Design the underside of a robot's wide, round head. Datum: the centre of the head's seam plane; z up, front at -y.

- Upper shell: radius 238 at the seam. The two must locate on each other and let no light out.
- Inside, a sheet carrier has its underside at z = 18, with 4.5 holes at (±193, -78) and (±134, 159). Screws, 4.2 mm, come from below and hold both shells.
- The neck ends in a ball of radius 115 about the tilt axis, which runs along x at y = -15, z = -77. The head nods 25 degrees round it and must never touch it.
- In front, the visor's edge crosses the seam about 54 degrees to each side and dips about 12 below it; the shell must leave room for it. Behind the shell's wall, the visor's lower lip, 2.2 thick, hangs about 20 below the seam, 46 degrees to each side. Hold it without glue.
- Warm air needs a way out that doesn't show from the front.
- 2,000 a year.

An ABS moulding with 3 mm walls gives the curved skin and its fixings in one piece. The dome leaves the seam with about 2.5 degrees of draft, so it draws straight down.

The neck opening is cut by a sphere of radius 119.5 about the tilt axis. Because it shares the ball's centre, the gap stays 4.5 at every angle of nod.

Four hollow towers rise 18 above the seam to the carrier. Each screw head sits deep inside, under a 2.5 mm web, and clamps shell, carrier and upper shell together.

A tongue, 1.3 thick, stands up from the rim into the upper shell. It locates the two and blocks light, except in the 20 mm break at the back that sets their angle. Each shell stops 0.4 short of the seam's plane, so a slit 0.8 high lets light out there. A strip of soft black foam, 20 long, 2 wide and 1.5 thick, is stuck on the rim in the break, where the upper shell squeezes it. In front, rim and tongue are cut away for the visor, with about 0.6 to spare under its edge.

Four thin ribs stand behind the visor's lip and trap it against the wall. Two 9 x 24 slots under the sides don't show from the front, but they open about 117 below the seam. They let cool air in, not warm air out: that rises and gathers in the upper shell. The way out rests on the upper shell, so its designer is asked for two slots of the same size in its back, centred on (±18, 210), about 59 above the seam, with their long sides along x. They open straight up, as the mould does. The dome falls away by about 47 degrees there, more than the head ever leans forward, so they don't show from the front. Against the light, a black plate, 120 x 45 and 1 thick, is to be stuck inside across both slots, by its ends; the dome's curve leaves about 6 behind it for the air. The model below is of the lower shell alone, without the foam strip.

The part in CadQuery (millimetres):

```python
"""Lower head shell."""

import math
import cadquery as cq


def sin(degrees):
    return math.sin(math.radians(degrees))


def cos(degrees):
    return math.cos(math.radians(degrees))


WALL = 3  # mouldings
HEAD_R = 238
HEAD_DOWN = 153
HEAD_NOD = 17
HEAD_SEAM = 0.4  # each shell stops short of the seam's plane
TONGUE_T = 1.3
TONGUE_H = 2.6
TONGUE_GAP = 20  # at the back, it sets the shells' angle; a foam strip on the rim shuts it to light
HEAD = cq.Location((0, -8, 1008), (HEAD_NOD, 0, 0))
VISOR = [(0, 37), (18, 36.3), (36, 33), (50, 27.5), (57.5, 22.5), (60.3, 16.5), (58.5, 9), (56, 3), (53, -1.2), (47, -2.7), (34, -3), (18, -3), (0, -2.8)]
VISOR_RIBS, VISOR_RIB = (12, -12, 36, -36), [(222, -52), (233, -52), (233, -22), (229.6, -22), (229.5, -18), (228, -14), (223, -14)]  # behind the lower lip: turns; radius, height
HEAD_VENT, HEAD_VENTS = (9, 24), [(143, -52), (-143, -52)]  # an oval slot on each side of the neck lets cool air in
SHROUD_R = 115
SHROUD_GAP = 4.5
CLEAR = {3: 3.4, 4: 4.5, 5: 5.5, 6: 6.6}  # clearance holes
TILT_Z = 930
TILT_IN_HEAD = (HEAD.inverse * cq.Location((0, 0, TILT_Z))).toTuple()[0]
CARRIER_Z = 18
HEAD_SCREWS = [(193, -78), (-193, -78), (134, 159), (-134, 159)]


def head_half(height, wall=0):
    """The head's upper (height > 0) or lower half: a dome that leaves the seam with two and a half degrees of draft."""
    r, h = HEAD_R - wall, height - math.copysign(wall, height)
    return (
        cq.Workplane("XZ")
        .bezier([(r, 0), (r - 0.025 * abs(h), 0.56 * h), (0.55 * r, h), (0, h)])
        .lineTo(0, 0)
        .close()
        .revolve(360, (0, 0, 0), (0, 1, 0))
        .rotate((0, 0, 0), (0, 0, 1), 90)
    )


def visor_ways(grow):
    """From the head's centre to the points of the visor's outline, widened by so many degrees."""
    edge = [(turn + grow * turn / 57, rise + grow * (rise - 17) / 20) for turn, rise in VISOR + [(-turn, rise) for turn, rise in VISOR[-2:0:-1]]]
    return [cq.Vector(sin(turn), -cos(turn), sin(rise) / cos(rise)) * (1 / cos(turn)) for turn, rise in edge]


def visor_cone(grow=0):
    outlines = [cq.Edge.makeSpline([way * depth for way in visor_ways(grow)], periodic=True) for depth in (40, 260)]
    return cq.Workplane(obj=cq.Solid.makeLoft([cq.Wire.assembleEdges([outline]) for outline in outlines], True))


def screw_tapers(r, length, start=0, draft=1):
    """Cones at the head's screws, of radius r at start below the carrier, that widen downward by their draft."""
    cone = cq.Solid.makeCone(r, r + length * sin(draft), length, cq.Vector(0, 0, -start), cq.Vector(0, 0, -1))
    return (
        cq.Workplane("XY", origin=(0, 0, CARRIER_Z))
        .pushPoints(HEAD_SCREWS)
        .eachpoint(lambda loc: cone.moved(loc), True)
    )


def window(width, height, radius, low, high):
    """A cutter for an opening that the core forms: it has its size at z = low and widens upward."""
    more = (high - low) / 50
    small = cq.Sketch().rect(width, height).vertices().fillet(radius).reset()
    large = cq.Sketch().rect(width + 2 * more, height + 2 * more).vertices().fillet(radius + more).reset()
    return (
        cq.Workplane("XY")
        .placeSketch(small.moved(cq.Location((0, 0, low))), large.moved(cq.Location((0, 0, high))))
        .loft(ruled=True)
    )


def radial_ribs(outline, t, turns):
    """Ribs from an outline of radius and height, at degrees round from the front. They are t thick at the top, and drafted."""
    top = max(z for _, z in outline)
    sides = [cq.Wire.makePolygon([cq.Vector(r, side * (t / 2 + (top - z) / 100), z) for r, z in outline], close=True) for side in (1, -1)]
    rib = cq.Solid.makeLoft(sides, True)
    return cq.Workplane("XY").newObject([rib.moved(cq.Location((0, 0, 0), (0, 0, 1), turn - 90)) for turn in turns])


def head_tongue():
    """It rises from the lower shell's rim into a rebate of the upper one: it locates them, and shuts in the eyes' light."""
    inside, top = HEAD_R - WALL + 0.1, HEAD_SEAM + TONGUE_H
    outside = inside + TONGUE_T
    gap = cq.Workplane("XY", origin=(0, 0, -2)).box(TONGUE_GAP, 250, 11, centered=(True, False, False))
    return (
        cq.Workplane("XZ")
        .polyline([(inside, -1), (outside, -1), (outside - 0.08, top), (inside + 0.08, top)])
        .close()
        .revolve(360, (0, 0, 0), (0, 1, 0))
        .rotate((0, 0, 0), (0, 0, 1), 90)
        .cut(gap)
    )


def lower_head_outside():
    return (
        head_half(-HEAD_DOWN)
        .union(cq.Workplane("XY").box(580, 580, 60, centered=(True, True, False)))
        .cut(screw_tapers(4.4, 120, 2.5, draft=0.55))
    )


room = (
    head_half(-HEAD_DOWN, WALL)
    .union(cq.Workplane("XY", origin=(0, 0, -HEAD_SEAM)).box(600, 600, 70 + HEAD_SEAM, centered=(True, True, False)))
    .cut(head_tongue())
    .cut(screw_tapers(6.6, 120, draft=0.55))
    .cut(radial_ribs(VISOR_RIB, 1.1, VISOR_RIBS))
)

shell = (
    lower_head_outside()
    .cut(room)
    .cut(visor_cone(0.15))
    .cut(cq.Workplane("XY", origin=TILT_IN_HEAD).sphere(SHROUD_R + SHROUD_GAP))
    .cut(screw_tapers(CLEAR[4] / 2 + 0.1, 5, -1, draft=-1))
)
vent = window(*HEAD_VENT, 4, 25 - HEAD_DOWN, 55 - HEAD_DOWN)
for x, y in HEAD_VENTS:
    shell = shell.cut(vent.translate((x, y, 0)))

result = shell
```
